The tail of a sweeper robot needs a wall that closes the body above the litter bin and carries the equipment there. Positions are sideways from the middle / height above ground, in mm.

- Frame threads, M5, in welded-on posts: ±250/450 and ±345/740. The bin's ceiling ends at height 408.
- The plastic tail has an opening 730 wide with its top at 840 and upper corners of 70 radius. Up to where these begin, the recess's sides must be shut for at least 35 mm rearward.
- Status screen, 0.9 kg: M4 screws at ±175/610 and ±175/740, cable at 0/675.
- Charging terminals at ±45/520, in bushes for 26 mm holes; their block's M5 screws at ±95/520.
- Isolator at -190/530 and water coupling at 190/530, both M22.
- Sensors, 21.8 mm across, at ±135/492 and 0/575.
- Fan duct, 300 × 96, centred at 0/816 and welded on behind. It needs at least 90 cm² of outlet that keeps fingers out.
- Rain and hosing; 200 a year.

This is mostly a pattern of holes with two closed sides, so one laser-cut S235 sheet, 2 mm thick, folded twice and powder-coated once the duct is welded on, does it.

The wall starts at 408 mm, level with the top of the bin's ceiling. Up to 773 mm its sides are folded rearward by about 44 mm. They shut the recess and stiffen the sheet, and 3 mm is left to the plastic opening. A hose aimed straight at these 3 mm would wet the inside of the body all the way up, so after coating, a self-adhesive strip of closed-cell EPDM foam, 10 mm thick, is stuck along the outside of each fold. It reaches 372 mm from the middle, 7 mm behind the plastic's edge. Above that it is flat and runs on to 880 mm, 40 mm higher than the opening. If this flat part reached only 355 mm from the middle, a gap of up to 10 mm would stay open beside it at each upper corner, between 773 and about 805 mm, and a hose aimed straight at it would wet the inside of the body. So from 775 mm up it reaches 372 mm, 7 mm more than the opening, and narrows again from about 815 mm. A 2 mm slit below frees the folds. Some water still gets in: through the 10 mm of each slit that the plastic leaves bare, and from a jet that slants outward past the edge of the sheet or the foam.

Air leaves by twelve slots of 130 × 7 mm, about 108 cm² in all, within the duct's outline. The top two, at 845 to 852 mm, lie higher than the plastic's opening, but the plastic stands about 80 mm further rearward and their air leaves under its edge. So all twelve count toward the 90 cm² that the fan needs. The charging block's M5 holes are 5.5 mm and the M4 ones 4.5 mm. The four M5 holes for the frame are 6.5 mm, so that each thread may stand 0.75 mm off: the threads are welded on, and 5.5 mm would allow only 0.25 mm. The M22 fittings get 22.5 mm holes, so their nuts clamp the sheet. The three sensor holes are 22.5 mm too: at 22 mm, the powder would take up their 0.2 mm of play.

The model, in build123d:

```python
"""Tail panel."""

import math
from build123d import *

CUT = Mode.SUBTRACT
TAIL_OPENING = (365, 840, 70)


def rounded(points, closed=True):
    """Lines through points (u, v) or (u, v, radius), with a tangent arc at each corner that has a radius."""
    corners = []
    for k, point in enumerate(points):
        p = Vector(*point[:2])
        if len(point) == 2:
            corners.append((p, None, p))
            continue
        a, b = ((Vector(*points[i % len(points)][:2]) - p).normalized() for i in (k - 1, k + 1))
        half = math.radians(a.get_angle(b)) / 2
        reach = point[2] / math.tan(half)
        corners.append((p + a * reach, p + (a + b).normalized() * point[2] * (1 / math.sin(half) - 1), p + b * reach))
    edges = []
    for k, (start, middle, end) in enumerate(corners):
        if middle is not None:
            edges.append(Edge.make_three_point_arc(start, middle, end))
        following = corners[(k + 1) % len(corners)][0]
        if (closed or k < len(corners) - 1) and (following - end).length > 1e-6:
            edges.append(Edge.make_line(end, following))
    return Wire(edges)


def outline(points):
    face = Face(rounded(points))
    return face if face.normal_at().Z > 0 else -face


def grid(dx, dy, about=(0, 0)):
    return [(about[0] + i * dx / 2, about[1] + j * dy / 2) for i in (-1, 1) for j in (-1, 1)]


def discs(points, d):
    return [Face(Wire.make_circle(d / 2, Plane((*p, 0)))) for p in points]


SONAR_HOLE = 22.5  # the sensors are 21.8 across, and powder narrows the holes


def strip(points, t, r):
    """The section of a bent sheet: points lie on its middle line, r is the inside radius."""
    p = [Vector(*q) for q in points]
    ways = [(b - a).normalized() for a, b in zip(p, p[1:])]
    sides = []
    for hand in (1, -1):
        side = []
        for q, a, b in zip(p, [ways[0], *ways], [*ways, ways[-1]]):
            mitre = Vector(-(a + b).Y, (a + b).X) / (1 + a.dot(b))
            corner, turn = q + mitre * (hand * t / 2), a.cross(b).Z
            side.append((corner.X, corner.Y) if abs(turn) < 1e-6 else (corner.X, corner.Y, r if turn * hand > 0 else r + t))
        sides.append(side)
    return outline(sides[0] + sides[1][::-1])


def symmetric(half):
    """An outline from its right half."""
    return outline([*half, *[(-u, *rest) for u, *rest in half[::-1] if u]])


DECK_END = 262.5
DECK_Z = 470
RAIL = 40
CEILING_Z, CEILING_T = 406, 2
TAIL_POSTS = [(s * 345, 740) for s in (-1, 1)]
TAIL_SCREWS = [(s * 250, DECK_Z - RAIL / 2) for s in (-1, 1)]
TAIL_T = 2
SCREEN_Z = 675
CHARGE_Z = 520
CHARGE_Y = 45
ISOLATOR = (-190, 530)
FILLER = (-ISOLATOR[0], ISOLATOR[1])  # the water hose plugs in here
SCREEN_SCREWS, CHARGE_SCREWS = grid(350, 130, (0, SCREEN_Z)), [(-95, CHARGE_Z), (95, CHARGE_Z)]
REAR_SONARS, DOCK_EYE = [(s * 135, 492) for s in (-1, 1)], (0, 575)  # they look straight back
DUCT_Z = 816
CONTACT_HOLE = 26

half, x = TAIL_OPENING[0] - 4, DECK_END + TAIL_T / 2
with BuildPart() as panel:
    with BuildSketch(Plane.XY.offset(CEILING_Z + CEILING_T)):
        add(strip([(308, -half), (x, -half), (x, half), (308, half)], TAIL_T, TAIL_T))
    extrude(amount=365)
    with BuildSketch(Plane.YZ.offset(DECK_END)):
        # a slit of 2 frees the folds, and above it the sheet covers the corners of the plastic's opening
        add(symmetric([(half - 6, 700), (half - 6, 775), (half + 11, 775), (half + 11, 830, 30), (half - 60, 880, 30)]))
    extrude(amount=TAIL_T)
    with BuildSketch(Plane.YZ.offset(DECK_END)):
        add(discs(TAIL_POSTS + TAIL_SCREWS, 6.5))  # room for the errors of the welded frame
        add(discs(CHARGE_SCREWS, 5.5) + discs(SCREEN_SCREWS, 4.5) + discs([ISOLATOR, FILLER], 22.5) + discs([*REAR_SONARS, DOCK_EYE], SONAR_HOLE))
        add(discs([(0, SCREEN_Z)], 26) + discs([(-CHARGE_Y, CHARGE_Z), (CHARGE_Y, CHARGE_Z)], CONTACT_HOLE))
        with Locations((0, DUCT_Z)):
            with GridLocations(144, 13, 2, 6):
                SlotOverall(130, 7)  # the air's way out
    extrude(amount=TAIL_T, mode=CUT)

result = panel.part
```
